This is the lower half of a worm gearbox that turns a mop pad under a floor robot. Datum: the pad's vertical axis, z 0 at the worm's axis, where the upper half meets it; mm.

The worm lies along x at y 17.15, 7.7 in diameter. The motor's face is at x 16.5: body 27.7 x 32.6, boss 10 x 2, a vent slot 26 behind the face, terminals at the rear. Its 2.3 shaft ends at x -12, in a bush 5.3 x 3 from x -11.4; a 3 mm ball at x -13.5 takes up to 36 N of thrust.

The wheel is 29.4 in diameter and reaches z -4.3. The 6 mm pad shaft leaves downward through a bush 9 x 3 and a lip seal 12 x 3.

Chassis bosses end at z -2, at (-20.5,18), (2,-21.5) and (28,-2.4), for 2.9 screws; the chassis floor is z -16. Grease inside, water below, warm motor. 100,000 a year.

Splitting the box at the worm's height turns the worm's bearing and the motor's bed into half cylinders, so worm, motor and wheel drop in from above and the mould opens straight, without slides. Glass-filled PBT stands the grease and the motor's warmth, and keeps the gear centres.

The two halves clamp the worm shaft's bush. The ball sits in a cup with 1.8 mm of wall behind it, which takes the 36 N thrust directly.

Under the wheel, the 9 mm bush is pressed into an 8.95 mm seat down to z -7.5. The seal follows from below in an 11.94 mm bore, so water meets the seal before the bush.

The motor's bed has a 1.8 mm wall and ends at z -15.65, just clear of the chassis floor. A small key enters the motor's vent slot and stops the body from turning, so it needs no screws. A 17 x 14 mm window lets heat out. Three 2 mm ears lie on the chassis bosses.

The part in FreeCAD (millimetres):

```python
"""Left mop case."""

import math
import FreeCAD as App
import Part
from FreeCAD import Vector

DRAFT = 0.6
THIN = 2.0  # inner mouldings
THIN_COVE = THIN / 2
SHUT_OFF = 3  # degrees of lean where the halves of a mould shut on each other
CLEAR = 3.2
MODULE = 0.7
MOTOR_D = 27.7
MOTOR_SHAFT = 2.3
MOTOR_BOSS = 10
MOTOR_365 = 32.6
MOTOR_VENT = 26
BUSH_L = 3
BUSH_WALL = 1.5
BUSH_GRIP = 0.05
WORM_WHEEL = 40
WORM_D = 6.3
WORM_Y = (MODULE * WORM_WHEEL + WORM_D) / 2
MOP_MOTOR_X = 16.5
PAD_SHAFT_D = 6
WORM_ROOM = 4.5
WORM_BUSH_X, WORM_SHAFT_END, BALL = -8.4, -12, 3  # beyond the worm, a bush carries the motor's shaft and a ball takes its thrust
BALL_X = WORM_SHAFT_END - BALL / 2
MOP_VENT, MOP_VENT_AT = (17, 14), (MOP_MOTOR_X + 12.5, WORM_Y)
MOP_SCREWS = [(-20.5, 18), (2, -21.5), (28, -2.4)]


def tan(degrees):
    return math.tan(math.radians(degrees))


def polar(r, degrees, about=(0, 0)):
    return Vector(about[0] + r * math.cos(math.radians(degrees)), about[1] + r * math.sin(math.radians(degrees)), 0)


def rect(x0, x1, y0, y1, z):
    return Part.makePolygon([Vector(x0, y0, z), Vector(x1, y0, z), Vector(x1, y1, z), Vector(x0, y1, z), Vector(x0, y0, z)])


def belt(*circles):
    """The outline that a belt takes round circles (x, y, r), named anticlockwise."""
    ways = []
    for (x0, y0, r0), (x1, y1, r1) in zip(circles, circles[1:] + circles[:1]):
        ways.append(math.degrees(math.atan2(y1 - y0, x1 - x0) - math.acos((r0 - r1) / math.hypot(x1 - x0, y1 - y0))))
    edges = []
    for k, (x, y, r) in enumerate(circles):
        after, span = circles[(k + 1) % len(circles)], (ways[k] - ways[k - 1]) % 360
        edges.append(Part.Arc(*(polar(r, ways[k - 1] + span * f, (x, y)) for f in (0, 0.5, 1))).toShape())
        edges.append(Part.LineSegment(polar(r, ways[k], (x, y)), polar(after[2], ways[k], after)).toShape())
    return Part.Wire(edges)


def disc(d, start, end, draft=DRAFT):
    """A disc about the z axis that narrows from start to end by the draft."""
    height = abs(end - start)
    cone = Part.makeCone(d / 2, d / 2 - height * tan(draft), height, Vector(0, 0, start), Vector(0, 0, end - start))
    return cone.rotated(Vector(0, 0, 0), Vector(0, 0, 1), -90)  # the seam goes under the worm


def domed(d, start, end, r):
    """A drafted disc whose far end is rounded all round."""
    s = disc(d, start, end)
    return s.makeFillet(r, [e for e in s.Edges if abs(e.CenterOfMass.z - end) < 0.005])


def holes(d, places, mouth, bottom):
    return [Part.makeCylinder(d / 2, abs(bottom - mouth), Vector(x, y, mouth), Vector(0, 0, bottom - mouth)) for x, y in places]


def seat_d(bore):
    return bore + 2 * BUSH_WALL - BUSH_GRIP


def along_worm(up, *barrels, draft=DRAFT):
    """Half cylinders (d, from, to) about the worm's axis, with draft on their ends."""
    halves, lean = [], 20 * tan(draft)
    for d, x0, x1 in barrels:
        rod = Part.makeCylinder(d / 2, x1 - x0 + 2, Vector(x0 - 1, WORM_Y, 0), Vector(1, 0, 0))
        side = [Vector(x0, -10, 0), Vector(x1, -10, 0), Vector(x1 - lean, -10, up * 20), Vector(x0 + lean, -10, up * 20)]
        halves.append(rod.common(Part.Face(Part.makePolygon(side + side[:1])).extrude(Vector(0, 60, 0))))
    return halves


def mop_room(up):
    x0, x1 = MOP_MOTOR_X, MOP_MOTOR_X + MOTOR_365
    bearing = [(seat_d(MOTOR_SHAFT), WORM_BUSH_X - BUSH_L - 0.1, WORM_BUSH_X), (BALL + 0.1, BALL_X, 0)]  # the halves shut the bush in, and nip it
    cup = Part.makeSphere(BALL / 2 + 0.02, Vector(BALL_X, WORM_Y, 0), Vector(1, 0, 0))
    barrels = [(9.4, WORM_BUSH_X + 1, x0 - 2.3), (MOTOR_BOSS, x0 - 2.4, x0 + 1), (MOTOR_D, x0 - 0.2, x1 + 0.2)]
    tail = along_worm(up, (MOTOR_D - 6, x0, x1 + 3), draft=SHUT_OFF)  # the opening at the motor's terminals; the mould shuts on its end
    return [cup, *along_worm(up, *bearing, *barrels), *tail, domed(31, 0, up * WORM_ROOM, THIN_COVE)]


up = -1

x0, x1, r = MOP_MOTOR_X, MOP_MOTOR_X + MOTOR_365, MOTOR_D / 2
journal = PAD_SHAFT_D

solids = along_worm(up, (7, BALL_X - 3.3, 0), (9, WORM_SHAFT_END - 1.3, 0), (13.6, WORM_BUSH_X - 0.8, x0), (MOTOR_D + 3.6, x0 - 2, x1 + 2))
inset = 6.3 * tan(DRAFT)
solids.append(disc(34.6, 0, up * 6.3))
solids.append(Part.makeLoft([rect(10, x0, 4, WORM_Y, 0), rect(10 + inset, x0 - inset, 4 + inset, WORM_Y - inset, up * 6.3)], True, True))
solids.append(disc(16, up * 6, up * 11.6))
for x, y in MOP_SCREWS:
    outline = belt((x, y, 3.6), (x * 0.75 + (x > 20) * 7, y * 0.75 + (x > 20) * 6, 3.7))
    solids.append(Part.Face(outline).extrude(Vector(0, 0, up * THIN)))
p = solids[0].multiFuse(solids[1:]).removeSplitter()
p = p.cut(mop_room(up)).removeSplitter()

# keys into the motor's vent
key = Part.makeBox(2.8, 4.8, 1.7, Vector(x0 + MOTOR_VENT - 1.4, WORM_Y - 2.4, up * (r + 0.5)))
p = p.fuse(key).removeSplitter()

# lets the motor's heat out
vent = []
for z, corner in ((up * (r + 2), 2), (0, 2 - (r + 2) * tan(DRAFT))):
    dx, dy = MOP_VENT[0] / 2 - 2, MOP_VENT[1] / 2 - 2
    corners = [(MOP_VENT_AT[0] + i * dx, MOP_VENT_AT[1] + j * dy, corner) for i, j in ((-1, -1), (1, -1), (1, 1), (-1, 1))]
    vent.append(belt(*corners).translated(Vector(0, 0, z)))
p = p.cut(Part.makeLoft(vent, True, True))

p = p.cut([
    *holes(seat_d(journal), [(0, 0)], 0, up * (WORM_ROOM + BUSH_L)),
    *holes(journal + 1, [(0, 0)], 0, up * 8.6),
    *holes(11.94, [(0, 0)], -8.6, -11.6),
    *holes(CLEAR, MOP_SCREWS, 0, up * THIN),
])

result = p.removeSplitter()
Part.show(result)
```
